A levelling foot on an M12 stem pushes up into the base of an equipment rack, and this piece passes its force to two parallel steel walls, 3 mm thick and 39 mm apart inside. Taking the foot's axis as datum, midway between the walls, an M12 weld nut with a 14.7 mm pilot sits beneath, and the stem passes on up through a 16 mm hole in the crown above. The force is 1.40 kN on a level floor and 2.79 kN when the rack rocks on two diagonal feet, and 16,000 pieces are needed a year.

Treated as a simple beam between the walls, the plate sees 2.79 kN × 39 mm / 4 = 27.2 Nm when the rack rocks. Its weakest section is across the nut's hole. With 40 mm of width and 6 mm of thickness, (40 − 14.8) × 6² / 6 = 151 mm³, so the stress is 180 MPa, below the 235 MPa yield of S235. A 4 mm plate would reach about 405 MPa and bend.

The shape is a plain rectangle, pierced and cropped from 40 mm strip, so there is almost no scrap. It is cropped to 38.8 mm, which leaves 0.2 mm between the walls. That lets it drop in, and keeps the gaps small for a fillet weld to each wall.

The 14.8 mm hole centres the nut's pilot. A jig has to line it up with the crown's hole before welding, because the plate has no locating features of its own.

The model, in FreeCAD:

```python
"""Foot plate. Origin: the middle of its underside."""

import FreeCAD as App
import Part
from FreeCAD import Vector

BASE_T = 3
HAT_W = 45
BRIDGE_W = 40
BRIDGE_T = 6
BRIDGE_PLAY = 0.2                           # between the walls; a jig holds it in line with the crown's hole for welding
BRIDGE_L = HAT_W - 2 * BASE_T - BRIDGE_PLAY
BRIDGE_HOLE = 14.8                          # for a DIN 929 M12 weld nut

plate = Part.makeBox(BRIDGE_W, BRIDGE_L, BRIDGE_T, Vector(-BRIDGE_W / 2, -BRIDGE_L / 2, 0))
hole = Part.makeCylinder(BRIDGE_HOLE / 2, BRIDGE_T + 2, Vector(0, 0, -1))

result = plate.cut(hole)
Part.show(result)
```
